This is the fixed foot of a small robot arm on a recycling line, hosed down and sealed to IP67; 400 are needed a year. Measured from the mounting face and the vertical waist axis, it stands on four M10 screws on a 155 mm square, on a 210 mm square post plate, and carries a waist drive lowered in from above: a 115 mm flange seated at 138 mm height with twelve M4 screws on a 102 mm circle, and a 94 mm body below it. A 100 × 120 × 12 shaft seal closes the top, the arm turns from 176.5 mm upward, its 10 mm stop peg hangs to 167.5 mm at 71 mm radius, and a 15 mm stop pin, rooted at 131 mm straight ahead on that circle, takes 2.5 kN unbent and must be free to bend sideways in a runaway, when its root yields at 280 N m and the peg pushes it with 6.9 kN; connectors and cables enter at the rear through a 92 × 150 mm panel, centred at 94 mm height and held by eight M4 screws, at the corners and in the middle of the edges of an 81 × 139 mm rectangle, save that the one in the top edge sits 13 mm right of the middle, seen from behind, and the arm's load is 210 N at 0.8 m plus 178 N m about the waist.

The drive needs a stiff deck inside a closed shell, so I sand cast the base in A356 round one core; 400 a year don't pay for steel dies.

- **Foot:** 190 mm square and 14 mm thick. The load tips it about its front edge and pulls 210 × 0.705 / (2 × 0.1725) = 430 N on each rear screw, which is little.
- **Deck:** 11 mm thick, so that the M4 threads run right through. The 120 mm seal bore above it lets the 115 mm flange pass.
- **Stop:** a track 12 mm wide and 8.5 mm deep gives the peg 1 mm on each side. A curved pocket, 16 mm wide and 44 mm deep from the top, lets the pin bend either way. The pin sits 40 mm deep below it. While it bends, 6.9 kN act 40.5 mm above its seat and press the seat's mouth with 6900 / (15 × 40) + 6 × 6900 × 60.5 / (15 × 40²) = 116 MPa, under the 165 MPa at which A356 yields in the T6 temper, in which the casting is ordered. A 4 mm hole drains the pocket.
- **Walls:** about 4.5 mm, but only 3 mm between the stop's pocket and the seal bore, and 3.5 mm outside the pocket at the top; thicker at the foot, where twelve M3 threads hold a bottom plate in a 6 mm recess.
- **Rear:** a flat face at 95 mm with a 70 × 128 mm window, wide enough for a hand to reach the plugs.

The model, in FreeCAD:

```python
"""Base."""

import math
import FreeCAD as App
import Part
from FreeCAD import Vector

WALL = 4.5
ROOT = 3
DRAFT = 1.5
STOCK = 2
LEAD_IN = 0.4
PITCH = {2: 0.4, 2.5: 0.45, 3: 0.5, 4: 0.7, 5: 0.8, 6: 1, 10: 1, 16: 1.5}
CLEARANCE = {2: 2.2, 2.5: 2.9, 3: 3.4, 4: 4.5, 5: 5.5, 6: 6.6, 10: 11}
ZERO_MARK = (2, 1.2)


def polar(radius, angle, centre=(0, 0)):
    return centre[0] + radius * math.cos(math.radians(angle)), centre[1] + radius * math.sin(math.radians(angle))


def circle(diameter, count, start=0, centre=(0, 0)):
    return [polar(diameter / 2, start + 360 * k / count, centre) for k in range(count)]


def corners(u, v, centre=(0, 0)):
    return [(centre[0] + a * u / 2, centre[1] + b * v / 2) for a, b in ((1, 1), (-1, 1), (-1, -1), (1, -1))]


GEAR_25 = {"pcd": 102, "n": 12}
WAIST_SLEEVE = 94
WAIST_FLANGE = 4
FOOT, FOOT_HIGH, FOOT_CORNER, FOOT_HOLES = 190, 14, 28, corners(155, 155)
BASE_HIGH, BASE_R = 175, (87, 82.5)
SHAFT_SEAL_OD = 120  # outer diameter, of the housing's bore
J1_SEAT, DECK = 142, 11
STOP_RADIUS, STOP_TRACK, STOP_POCKET, STOP_SWEEP = 71, (12, 8.5), (16, 44), 19.5
STOP_PIN = (15, 40)
BASE_STOP = [(STOP_RADIUS, 0)]
TRACK_FLOOR = BASE_HIGH - STOP_TRACK[1]
STOP_ROOT = BASE_HIGH - STOP_POCKET[1]
BOX_BACK, BOX_WIDE, BOX_TOP = 95, 104, 172
BOTTOM_D, BOTTOM_SUNK, BOTTOM_SCREWS = 174, 6, circle(162, 12)
PANEL_AT = (0, 94)
PANEL_WINDOW = (70, 128)
PANEL_PITCH, PANEL_TOP_SCREW = (81, 139), 13  # a screw at each corner and one in each edge, the top one beside the socket
PANEL_SCREWS = [*corners(*PANEL_PITCH, PANEL_AT), *circle(PANEL_PITCH[0], 2, 0, PANEL_AT),
                (0, PANEL_AT[1] - PANEL_PITCH[1] / 2), (PANEL_TOP_SCREW, PANEL_AT[1] + PANEL_PITCH[1] / 2)]
TIE_BAR, BASE_TIE = 6, (-58, 82)
LEFT = "+Y"
AXES = {"X": ((1, 0, 0), (0, 1, 0), (0, 0, 1)), "Y": ((0, 1, 0), (1, 0, 0), (0, 0, 1)), "Z": ((0, 0, 1), (1, 0, 0), (0, 1, 0))}
CENTRE = [(0, 0)]


def rods(up, points, diameter, low, high):
    """Round bosses or holes between two levels."""
    normal, u, v = [Vector(*axis) for axis in AXES[up[1]]]
    normal = normal * int(up[0] + "1")
    return [Part.makeCylinder(diameter / 2, high - low, u * p[0] + v * p[1] + normal * low, normal) for p in points]


def tapped(up, at, size, top, bottom):
    return rods(up, at, size, bottom, top) + rods(up, at, size - PITCH[size], bottom - 2 * PITCH[size], top)


def tapped_through(up, at, size, top, bottom):
    return tapped(up, at, size, top, bottom - 2.5 * PITCH[size])


def seat(diameter, top, bottom):
    """A bore from above with a lead-in."""
    radius = diameter / 2
    return [Part.makeCylinder(radius, top - bottom, Vector(0, 0, bottom)),
            Part.makeCone(radius, radius + LEAD_IN, LEAD_IN, Vector(0, 0, top - LEAD_IN))]


def rounded_rectangle(u, v, radius, x, z):
    arcs = [Part.makeCircle(radius, Vector(cx, cy, z), Vector(0, 0, 1), start, start + 90)
            for start, (cx, cy) in zip((0, 90, 180, 270), corners(u - 2 * radius, v - 2 * radius, (x, 0)))]
    edges = []
    for arc, following in zip(arcs, arcs[1:] + arcs[:1]):
        edges += [arc, Part.makeLine(arc.Vertexes[-1].Point, following.Vertexes[0].Point)]
    return Part.Wire(edges)


def tapered_block(u, v, radius, x, low, high, taper):
    """A rounded block that narrows upward."""
    inset = (high - low) * math.tan(math.radians(taper))
    return Part.makeLoft([rounded_rectangle(u, v, radius, x, low),
                          rounded_rectangle(u - 2 * inset, v - 2 * inset, radius - inset, x, high)], True, True)


def panel_block(u, v, radius, low, high):
    """A rounded block around the middle of the panel, between two distances toward the back."""
    block = Part.makeBox(high - low, u, v, Vector(-high, PANEL_AT[0] - u / 2, PANEL_AT[1] - v / 2))
    return block.makeFillet(radius, [edge for edge in block.Edges if edge.BoundBox.XLength > 1])


def stop_slot(width, low, high):
    """The curved slot in which the stop pin swings."""
    inner, outer = [[Vector(*polar(radius, angle), low) for angle in (-STOP_SWEEP, 0, STOP_SWEEP)]
                    for radius in (STOP_RADIUS - width / 2, STOP_RADIUS + width / 2)]
    first, last = [Vector(*polar(width / 2, angle + turn, polar(STOP_RADIUS, angle)), low)
                   for angle, turn in ((-STOP_SWEEP, -90), (STOP_SWEEP, 90))]
    arcs = [Part.Arc(*outer), Part.Arc(outer[2], last, inner[2]), Part.Arc(*inner[::-1]), Part.Arc(inner[0], first, outer[0])]
    return Part.Face(Part.Wire([arc.toShape() for arc in arcs])).extrude(Vector(0, 0, high - low))


def base_skin():
    box = tapered_block(BOX_BACK + 5.2, BOX_WIDE + 9, 10, -BOX_BACK / 2 - 2.6, -STOCK, BOX_TOP, 1.1)
    cone = Part.makeCone(*BASE_R, BASE_HIGH + 2 * STOCK, Vector(0, 0, -STOCK))
    skin = box.fuse(cone).removeSplitter()
    # the two upright edges where the sides of the box meet the cone
    skin = skin.makeFillet(2 * ROOT, [edge for edge in skin.Edges
                                      if edge.BoundBox.ZLength > BOX_TOP - 1 and -72 < edge.CenterOfMass.x < -58])
    foot = tapered_block(FOOT, FOOT, FOOT_CORNER, 0, -STOCK, FOOT_HIGH, 3)
    skin = skin.fuse(foot).removeSplitter()
    # blend into the foot
    blend = Part.makeCylinder(BASE_R[0] + 3.6, 5, Vector(0, 0, FOOT_HIGH - 1))
    blend = blend.cut(Part.makeTorus(BASE_R[0] + 4.4, 5, Vector(0, 0, FOOT_HIGH + 4.8)))
    return skin.fuse(blend).removeSplitter()


def rounded_profile(points, radius):
    """A profile in the XZ plane; its corners above the foot and off the axis are rounded."""
    points = [Vector(x, 0, z) for x, z in points]
    bends = []
    for before, corner, after in zip(points[-1:] + points[:-1], points, points[1:] + points[:1]):
        if corner.x > 1 and corner.z > 20:
            a, b = (before - corner).normalize(), (after - corner).normalize()
            half = a.getAngle(b) / 2
            start, end = corner + a * (radius / math.tan(half)), corner + b * (radius / math.tan(half))
            middle = corner + (a + b).normalize() * (radius / math.sin(half) - radius)
            bends.append((start, middle, end))
        else:
            bends.append((corner,))
    edges = []
    for bend, following in zip(bends, bends[1:] + bends[:1]):
        if len(bend) == 3:
            edges.append(Part.Arc(*bend).toShape())
        edges.append(Part.makeLine(bend[-1], following[0]))
    return Part.Face(Part.Wire(edges))


def base_core():
    """The room for the waist drive, under the deck that carries it"""
    deck, sleeve, roof = J1_SEAT - WAIST_FLANGE, SHAFT_SEAL_OD / 2 + WALL, BASE_HIGH - 6
    half = rounded_profile([(0, -STOCK), (72, -STOCK), (72, 16), (BASE_R[0] - WALL - 0.5, 22), (BASE_R[1] - WALL, roof),
                            (sleeve, roof), (sleeve, deck - DECK), (0, deck - DECK)], 4)
    core = half.revolve(Vector(0, 0, 0), Vector(0, 0, 1), 360)
    core = core.fuse(panel_block(BOX_WIDE - 6, 2 * (BOX_TOP - WALL - PANEL_AT[1]), 8, sleeve + 2, BOX_BACK - 8)).removeSplitter()
    boss, boss_low, boss_high = STOP_PIN[0] / 2 + WALL + 1, STOP_ROOT - STOP_PIN[1] - 8, STOP_ROOT - 5
    solid = [
        Part.makeCylinder(BASE_R[1] - 1.5, 2 * WALL, Vector(0, 0, TRACK_FLOOR - WALL)),
        stop_slot(STOP_POCKET[0] + 2 * WALL, STOP_ROOT - 6, STOP_ROOT - 6 + STOP_POCKET[1]),
        Part.makeCone(boss, boss + (boss_high - boss_low) * math.tan(math.radians(DRAFT)), boss_high - boss_low,
                      Vector(STOP_RADIUS, 0, boss_low)),
        *rods(LEFT, [BASE_TIE], TIE_BAR, 26, BASE_R[0]),  # a headed peg for the cable tie, just behind the panel
        *rods(LEFT, [BASE_TIE], TIE_BAR + 4, 23, 27)]
    for shape in solid:
        core = core.cut(shape)
    return core


deck = J1_SEAT - WAIST_FLANGE
BASE_CUTS = [
    # mounting face
    Part.makeBox(BOX_BACK + FOOT / 2 + 10, FOOT + 2, STOCK + 1, Vector(-BOX_BACK - 9, -FOOT / 2 - 1, -STOCK - 1)),
    # recess of the bottom plate
    *rods("-Z", CENTRE, BOTTOM_D + 1, -BOTTOM_SUNK, 0),
    # bottom plate threads
    *tapped("-Z", BOTTOM_SCREWS, 3, -BOTTOM_SUNK, -BOTTOM_SUNK - 6.5),
    # anchor holes
    *rods("-Z", FOOT_HOLES, CLEARANCE[10], -FOOT_HIGH - 0.5, 0),
    # top face
    Part.makeBox(2 * BASE_R[0], 2 * BASE_R[0], STOCK + 1, Vector(-BASE_R[0], -BASE_R[0], BASE_HIGH)),
    # seal bore and deck
    *seat(SHAFT_SEAL_OD, BASE_HIGH, deck),
    # drive bore
    *seat(WAIST_SLEEVE, deck, deck - DECK - 1),
    # drive threads
    *tapped_through("+Z", circle(GEAR_25["pcd"], GEAR_25["n"]), 4, deck, deck - DECK),
    # stop track
    Part.makeCylinder(STOP_RADIUS + STOP_TRACK[0] / 2, STOP_TRACK[1], Vector(0, 0, TRACK_FLOOR)).cut(
        Part.makeCylinder(STOP_RADIUS - STOP_TRACK[0] / 2, STOP_TRACK[1], Vector(0, 0, TRACK_FLOOR))),
    # pocket of the stop pin
    stop_slot(STOP_POCKET[0], STOP_ROOT, BASE_HIGH),
    # seat of the stop pin
    *rods("+Z", BASE_STOP, STOP_PIN[0], STOP_ROOT - STOP_PIN[1], STOP_ROOT),
    # drain of track and pocket
    *rods("+X", [(12, STOP_ROOT + 2.2)], 4, STOP_RADIUS + 4, BASE_R[1] + 2),
    # zero mark
    *rods("+X", [(0, BASE_HIGH - 4)], ZERO_MARK[0], BASE_R[1] - ZERO_MARK[1], BASE_R[1] + 1),
    # panel face
    Part.makeBox(6, BOX_WIDE + 12, BASE_HIGH + 1, Vector(-BOX_BACK - 6, -BOX_WIDE / 2 - 6, -1)),
    # panel window
    panel_block(*PANEL_WINDOW, 4.5, BOX_BACK - 9, BOX_BACK),
    # panel threads
    *tapped_through("-X", [(-u, v) for u, v in PANEL_SCREWS], 4, BOX_BACK, BOX_BACK - 8)]

result = base_skin().cut(base_core())
for tool in BASE_CUTS:
    result = result.cut(tool)
result = result.removeSplitter()
Part.show(result)
```
